Under each ankle of a running robot a stiff plate spreads the landing from a rubber sole into the foot's fork. Taking the point below the ankle axis on the plate's top face as datum, with x pointing back, the fork bears from x = -48 to 30 over a width of 28 mm, less a 10 mm slot in its front half, and has M5 threads 9 mm deep at x = -3 and 17 on the centre line, while the sole is held by M3 screws from below at x = -64 and 38, 16 mm to either side. A landing puts 750 N on one foot, the ankle can resist 64 N m, and the plate has to stay inside the sole's outline, x = -102 to 58 and 64 mm wide with corners of 26 mm radius; 600 are needed a year, for indoor floors.

The ankle sets the length. At 64 N m it holds 750 N no further than 85 mm ahead of its axis, so the stiff part ends at 76 mm, where the landing asks for 57 N m. Beyond that only rubber reaches forward, and it can bend.

The plate overhangs the fork by 28 mm at the toe. At 48 mm wide and 7 mm thick it sees 750 × 28 / 392 = 54 MPa there, which 7075-T6 bears easily. The nearest screw holds it up against the fork 45 mm behind the front edge, so its tip gives by about 0.15 mm.

Its thickness also takes the countersunk M5 heads flush with the underside, with 4 mm of metal left above the cone, and gives the M3 screws a full thread. The heel corners have a radius of 16 mm and the toe corners 3 mm. It is a flat milled profile with six holes, the same for both feet.

The model, in build123d:

```python
"""Foot plate. z = 0 is its top."""

import math
from build123d import *

CLEAR = {2: 2.4, 2.5: 2.9, 3: 3.4, 4: 4.5, 5: 5.5, 6: 6.6}
CONE = 2.24  # head of ISO 10642, in diameters
LEAD = 0.5  # lead-in chamfer
FORK_SCREWS = (-3, 17)
SOLE_SCREWS = (-64, 38)
SOLE_SCREW_Y = 16
PLATE_T = 7
PLATE_W = 48
PLATE_HEEL = 52
PLATE_TOE = -76


def above(points, z):
    """Places of holes that are drilled downward from the height z."""
    return [Pos(x, y, z) for x, y in points]


def below(points, z):
    """Places of holes that are drilled upward from the height z."""
    return [Pos(x, y, z) * Rot(180, 0, 0) for x, y in points]


def drill(places, d, depth):
    with Locations(*places):
        Cylinder(d / 2, depth, align=(Align.CENTER, Align.CENTER, Align.MAX), mode=Mode.SUBTRACT)


def lead_in(places, d, size=LEAD):
    with Locations(*places):
        Cone(d / 2 - 0.2, d / 2 + size, size + 0.2, align=(Align.CENTER, Align.CENTER, Align.MAX), mode=Mode.SUBTRACT)


def countersink(places, m, depth):
    drill(places, CLEAR[m], depth)
    lead_in(places, CLEAR[m], (CONE * m - CLEAR[m]) / 2)


def slab(face, z0, z1, mode=Mode.ADD, on=Plane.XY):
    extrude(on.offset(min(z0, z1)) * face, amount=abs(z1 - z0), dir=on.z_dir, mode=mode)


def belt(*circles):
    """The outline that runs anticlockwise round circles (x, y, r); a negative r is a hollow, and 0 a corner."""
    normals = [math.atan2(b[1] - a[1], b[0] - a[0]) - math.acos((a[2] - b[2]) / math.dist(a[:2], b[:2])) for a, b in zip(circles, circles[1:] + circles[:1])]
    at = lambda c, t: Vector(c[0] + c[2] * math.cos(t), c[1] + c[2] * math.sin(t))
    edges = []
    for k, c in enumerate(circles):
        start, end = normals[k - 1], normals[k]
        sweep = math.copysign((end - start) * math.copysign(1, c[2]) % math.tau, c[2])
        if c[2] and 1e-6 < abs(sweep) < math.tau - 1e-6:
            edges.append(Edge.make_three_point_arc(at(c, start), at(c, start + sweep / 2), at(c, end)))
        edges.append(Edge.make_line(at(c, end), at(circles[(k + 1) % len(circles)], end)))
    return Face(Wire(edges))


SOLE_HOLES = [(x, s * SOLE_SCREW_Y) for x in SOLE_SCREWS for s in (1, -1)]


def foot_plan(gap=0):
    half = PLATE_W / 2 + gap
    return belt((PLATE_TOE - gap + 3, 3 - half, 3), (PLATE_HEEL + gap - 16, 16 - half, 16), (PLATE_HEEL + gap - 16, half - 16, 16), (PLATE_TOE - gap + 3, half - 3, 3))


with BuildPart() as plate:
    slab(foot_plan(), -PLATE_T, 0)
    countersink(below([(x, 0) for x in FORK_SCREWS], -PLATE_T), 5, PLATE_T)
    drill(above(SOLE_HOLES, 0), 3, PLATE_T)

result = plate.part
```
